- Shuts the slot between a rising stencil holder and a fixed cross beam, so no hand reaches the blades behind.
- Datum: the holder's top face at mid-lift, middle of its width, below the beam's rear face; y runs to the rear.
- The holder moves ±11 mm in height and carries the guard. M4 threads at x = 0 and ±250, y = −12.
- The beam's underside is at z = 75.8. A tray hangs behind it from z = 118.8 upwards, its end wall filling y = 0 to 1.5.
- Fixed columns begin at x = ±315.
- On the holder, two ribs cross the guard's line: 12 mm wide at x = ±286, 29 high.
- Two stencil lugs cross it too: 30 mm wide at x = ±195, up to z = 6.5. From y = 8.3 rearwards they rise to z = 12.8. They slide out to the rear.
- A switch flag on the holder's right side crosses it at x = 300 to 306, up to z = 18.5.
- Paste splashes. 30 a year.

The guard must overlap the beam at the bottom of the lift and miss the tray at the top. An upright 102 mm high does both. With the holder down 11 mm it still overlaps the beam by 15 mm; with it up 11 mm it stays 5.8 mm below the tray.

It is an angle folded from 1.52 mm DC01. The upright stands 2 mm behind the beam's face, and the foot points forward under the beam, where its three screws are reached from the front.

At 622 mm long, it leaves 4 mm to each column.

The lower edge is notched, and the foot cut through, where something crosses them. From x = ±278 outwards it is cut 32 mm high for the ribs and the flag. At ±195 mm, notches 38 mm wide and 15.8 mm high give the lugs 4 mm at each side and 9.3 mm above where they cross, 3 mm even over their raised part, so a stencil slides out with the guard in place.

CAD program (CadQuery, mm):

```python
"""Slot guard. Here y = 0 lies 290 mm behind the beam's rear face; x and z start at the datum."""

import cadquery as cq

CLEARANCE = {3: 3.4, 4: 4.5, 5: 5.5, 6: 6.6, 8: 9, 10: 11, 12: 13.5}  # ISO 273 medium
SKIN = 1.52  # 16 gauge cover sheet

PORTAL_X = 340
COLUMN_W = 50
STENCIL_BAR = 25.4
FOIL_T = 0.1
HOLDER_T = 25
HOLDER_LEDGE = 6
WEB_X = 286
WEB_T = 12
CLAMP_X = 195
FINGER_Z = HOLDER_LEDGE + FOIL_T + STENCIL_BAR - HOLDER_T  # above the holder
STENCIL_LUG_W = 30
STENCIL_LUG_T = 6.3
SLOT_GUARD_Y, SLOT_GUARD_H, SLOT_GUARD_FOOT = -288, 102, 24  # slides behind the beam
SLOT_GUARD_SCREWS = [(x, -302) for x in (-250, 0, 250)]

y, between_webs = SLOT_GUARD_Y, WEB_X - WEB_T / 2 - 2

# Folded sheet, bent to an inside radius of its own thickness
guard = (
    cq.Workplane("YZ")
    .moveTo(y - SLOT_GUARD_FOOT, 0)
    .lineTo(y - SKIN, 0)
    .tangentArcPoint((y + SKIN, 2 * SKIN), relative=False)
    .lineTo(y + SKIN, SLOT_GUARD_H)
    .lineTo(y, SLOT_GUARD_H)
    .lineTo(y, 2 * SKIN)
    .tangentArcPoint((y - SKIN, SKIN), relative=False)
    .lineTo(y - SLOT_GUARD_FOOT, SKIN)
    .close()
    .extrude(PORTAL_X - COLUMN_W / 2 - 4, both=True)
)

# Notches for the webs and columns at the ends
end_x = (between_webs + PORTAL_X) / 2
end_notches = (
    cq.Workplane("XY")
    .pushPoints([(-end_x, y), (end_x, y)])
    .rect(PORTAL_X - between_webs, 60)
    .extrude(32)
)

# Notches for the stencil lugs
lug_notches = (
    cq.Workplane("XY")
    .pushPoints([(-CLAMP_X, y), (CLAMP_X, y)])
    .rect(STENCIL_LUG_W + 8, 60)
    .extrude(FINGER_Z + STENCIL_LUG_T + 3)
)

# Clearance holes for the M4 screws
screw_holes = (
    cq.Workplane("XY")
    .pushPoints(SLOT_GUARD_SCREWS)
    .circle(CLEARANCE[4] / 2)
    .extrude(SKIN)
)

result = guard.cut(end_notches).cut(lug_notches).cut(screw_holes)
```
